Two small push buttons in the side wall of a hand-held instrument work switches on its circuit board. Both are alike. Datum: the centre of the button's hole, on the wall's inner face, with distances measured outward or inward from there.

- The hole is a slot 6.3 x 2.1 mm with round ends.
- The wall's outer face is 1.45 mm outward; a shallow dish round the hole lies 1.0 mm outward.
- The switch's plunger rests 1.2 mm inward. Its tip is 1.7 x 0.6 mm, centred 0.8 mm below the hole's centre. It moves 0.2 mm, takes 1.5 N and returns by itself.
- The circuit board lies 1.5 mm below the hole's centre.
- The button must not fall out, and must never press the switch by itself.
- It should be felt by a fingertip but not be pressed by a palm.
- Oily fingers, 5 to 40 °C.
- Two for each instrument: 100,000 a year.

A button loaded with 1.5 N needs no strength, so it is moulded in ABS, parted at its flange and without undercuts.

The stem is a slot shape of 6 x 1.8 mm, with 0.15 mm of play all round in the hole. Behind it a flange of 7.5 x 2.6 mm keeps it in, and still clears the board by 0.2 mm. It reaches 1.3 mm below the hole's centre, and so covers the plunger, which ends 1.1 mm below. The plunger pushes back 0.8 mm off centre, which leans the stem in the hole's 1.0 mm of guide. That can't jam a push in the middle, and would keep the button from coming back out only at a friction above 1.0 / (2 x 0.8) = 0.6; ABS on metal has about 0.3.

The flange is 1 mm thick in a space of 1.2 mm between wall and plunger. The 0.2 mm left over is deliberate lash: it takes up tolerances, so the button can't hold the switch down.

The stem is 1.65 mm long. With the flange resting on the plunger, it is level with the wall, which takes the push of a palm laid flat on it. A stem 0.2 mm longer would stand proud by the switch's whole travel, and such a palm could press it home. A fingertip finds the stem in the dish, 0.45 mm above the floor, and has to push it 0.2 mm below the wall's face. The dish is 3.8 mm wide, so a fingertip of 8 mm radius sinks 1.9² / (2 x 8) = 0.23 mm into it even before the flesh gives. The outer edge is rounded by 0.3 mm.

The model, in FreeCAD:

```python
"""Side key. It is level with the wall at rest, so that a palm can't press it.

Z points outward from the flange's outer face, which lies 0.2 mm inward of the brief's datum when the flange rests on the plunger.
The constants in Y count from the instrument's middle, and SIDE_KEY_Z from the circuit board's underside.
"""

from math import radians, tan
import FreeCAD as App
import Part
from FreeCAD import Vector

CASE_W = 28
WALL = 1.4
OUT_DRAFT = 1.5
IN_DRAFT = 2
SIDE_KEY_L = 6
SIDE_KEY_W = 1.8
SIDE_KEY_Z = 2.3
SIDE_KEY_PROUD = 0  # with the flange resting on the plunger
FLANGE_T = 1
FLANGE = 0.5
KEY_LASH = 0.2
KEY_SEAT_Y = WALL - CASE_W / 2 + (SIDE_KEY_Z + SIDE_KEY_W / 2) * tan(radians(IN_DRAFT))
SIDE_KEY_Y = KEY_SEAT_Y + KEY_LASH


def slot(length, width, height):
    r = width / 2
    x = length / 2 - r
    wire = Part.Wire([
        Part.LineSegment(Vector(-x, -r, 0), Vector(x, -r, 0)).toShape(),
        Part.Arc(Vector(x, -r, 0), Vector(x + r, 0, 0), Vector(x, r, 0)).toShape(),
        Part.LineSegment(Vector(x, r, 0), Vector(-x, r, 0)).toShape(),
        Part.Arc(Vector(-x, r, 0), Vector(-x - r, 0, 0), Vector(-x, -r, 0)).toShape(),
    ])
    return Part.Face(wire).extrude(Vector(0, 0, height))


flange = slot(SIDE_KEY_L + 3 * FLANGE, SIDE_KEY_W + 1.6 * FLANGE, FLANGE_T)
flange = flange.translated(Vector(0, 0, -FLANGE_T))

key_h = SIDE_KEY_Y + CASE_W / 2 - SIDE_KEY_Z * tan(radians(OUT_DRAFT)) + SIDE_KEY_PROUD
key = slot(SIDE_KEY_L, SIDE_KEY_W, key_h)
top_edges = [e for e in key.Edges if all(v.Z > key_h / 2 for v in e.Vertexes)]
key = key.makeFillet(0.3, top_edges)
key = key.fuse(flange).removeSplitter()

result = key
Part.show(result)
```
